- Stops a draw-out circuit breaker against its cradle in a short circuit, and carries a front wheel and a pull-in catch. Two per breaker, 6,000 a year.
- Datum: casing's front face y = 0, forward positive; cradle shelf z = 0; bolt plane x = 0.
- Casing: from z 61 up; M6 screws at z 77 and 115 stand out 16 mm; 6 mm deep ledge, underside z 132.
- Cradle claw, 8 mm thick, rises ahead of the part: rear face y 27, tip z 62.5, hub top z 55. It pushes rearward with up to 11 kN (7.5 kN × 1.5).
- Wheel axle: 14 mm, pressed in at y 30, z 118; up to 6 kN upward.
- Catch: 8 mm pivot pin at y 57, z 70, pulled with 1.6 kN; 4 mm stop pin at y 73, z 67.7.
- Room: x −11 to 7.6; y up to 78, so that the door shuts.

The claw's 11 kN has to reach the casing without passing through the screws. The shoe is therefore a solid block between the two: its nose stands 0.4 mm behind the claw and its back lies on the casing, so the thrust mostly compresses it. Claw and nose meet about 2 mm below the casing's lower edge, though, so the thrust also tips the shoe a little, and the upper screw holds it back with about 1 kN.

It is laser-cut from 15 mm S355 plate, which needs no die at 6,000 a year. That thickness gives the axle a 15 mm long seat and leaves 4.5 mm of steel on each side of the M6 threads. The threads are 19.5 mm deep for screws that enter 16 mm, and end 3.5 mm short of the axle's bore.

The top edge fits under the casing's ledge, so the wheel's upward load doesn't rely on friction under the screws. Above the nose, the plate steps forward 4 mm over the claw's tip. A 20 mm high arm then reaches out to the catch's pins. All three pin seats are reamed, and the back tapped, in one jig.

CAD program (OpenSCAD, mm):

```openscad
// Lock shoe. Bolted under a ledge before the casing's solid side wall. It carries a front wheel and a catch, and the locking claw bears on its nose.
// Here the casing's front face stands at y = 225, not at 0; x and z are as in the brief.

$fn = 96;
eps = 0.01;

DEPTH = 363;
RACK_TRAVEL = 60;
RACKED_FRONT = DEPTH - RACK_TRAVEL;  // but for the escutcheon, all that is racked ends here, and so stays behind the switchboard's shut door
CROSS_SHAFT = [220, 41];
CLAW_HUB = 14;
CLAW_TIP = [252, 62.5];
CLAW_PLAY = 0.4;
LOCK_SHOE_W = 15;
LOCK_SHOE_THREAD = 19.5;
FRONT_AXLE_D = 14;
TRACK_Z = 104;
WHEEL_D = 28;
HANGER_Z = [66, 88, 132];
WHEELS = [for (y = [112, 255]) [y, TRACK_Z + WHEEL_D / 2]];
CATCH_PIVOT = [282, 70];
CATCH_PIN_D = 8;
CATCH_LIFT = 30;
CATCH_TAIL = CATCH_PIVOT[1] + 8;
CATCH_STOP_D = 4;
CATCH_STOP = swung([CATCH_PIVOT[0] + 15, CATCH_TAIL - CATCH_STOP_D / 2], CATCH_PIVOT, -CATCH_LIFT);
CASE_FRONT = 225;
HANGER_BOLTS = [77, 115];  // heights

tapped = true;

nose = CLAW_TIP[0] - CLAW_PLAY;
low = CROSS_SHAFT[1] + CLAW_HUB + 1;
top = HANGER_Z[2];
instep = CLAW_TIP[1] + 4;
y = CATCH_PIVOT[0];
z = CATCH_PIVOT[1];
brow = WHEELS[1][0] + WHEEL_D / 2;

function polar(centre, r, angle) = centre + r * [cos(angle), sin(angle)];

function bearing(start, end) = atan2(end[1] - start[1], end[0] - start[0]);

function swung(point, centre, angle) =
    polar(centre, norm(point - centre), bearing(centre, point) + angle);

function unit(v) = v / norm(v);

function flat(corner) = [corner[0], corner[1]];

// The arc that rounds corner p, between its neighbours a and b, to radius r.
function arc(a, p, b, r) =
    let (
        u = unit(a - p),
        v = unit(b - p),
        half = acos(u * v) / 2,
        centre = p + unit(u + v) * r / sin(half),
        start = bearing(centre, p + u * r / tan(half)),
        turn = sign(cross(v, u)) * (180 - 2 * half),
        steps = ceil($fn * abs(turn) / 360)
    )
    [for (k = [0 : steps]) polar(centre, r, start + turn * k / steps)];

// A polygon; a corner with a third number is rounded to that radius.
module outline(corners) {
    n = len(corners);
    polygon([
        for (i = [0 : n - 1])
            let (c = corners[i], p = flat(c))
            each len(c) > 2
                ? arc(flat(corners[(i + n - 1) % n]), p, flat(corners[(i + 1) % n]), c[2])
                : [p]
    ]);
}

module profile() {
    difference() {
        outline([
            [CASE_FRONT, low, 2], [nose, low, 1], [nose, instep, 3],
            [y - 13, instep, 3], [y - 9, z - 10, 3],
            [RACKED_FRONT, z - 10, 3], [RACKED_FRONT, z + 10, 3],
            [brow, z + 22, 10], [brow, top, 10], [CASE_FRONT, top]
        ]);
        translate(WHEELS[1]) circle(d = FRONT_AXLE_D);
        translate(CATCH_PIVOT) circle(d = CATCH_PIN_D);
        translate(CATCH_STOP) circle(d = CATCH_STOP_D);
    }
}

module shoe() {
    difference() {
        rotate([90, 0, 90])
            linear_extrude(height = LOCK_SHOE_W, center = true)
                profile();
        if (tapped)
            for (level = HANGER_BOLTS)
                translate([0, CASE_FRONT - eps, level])
                    rotate([-90, 0, 0])
                        cylinder(h = LOCK_SHOE_THREAD + eps, d = 6);
    }
}

shoe();
```
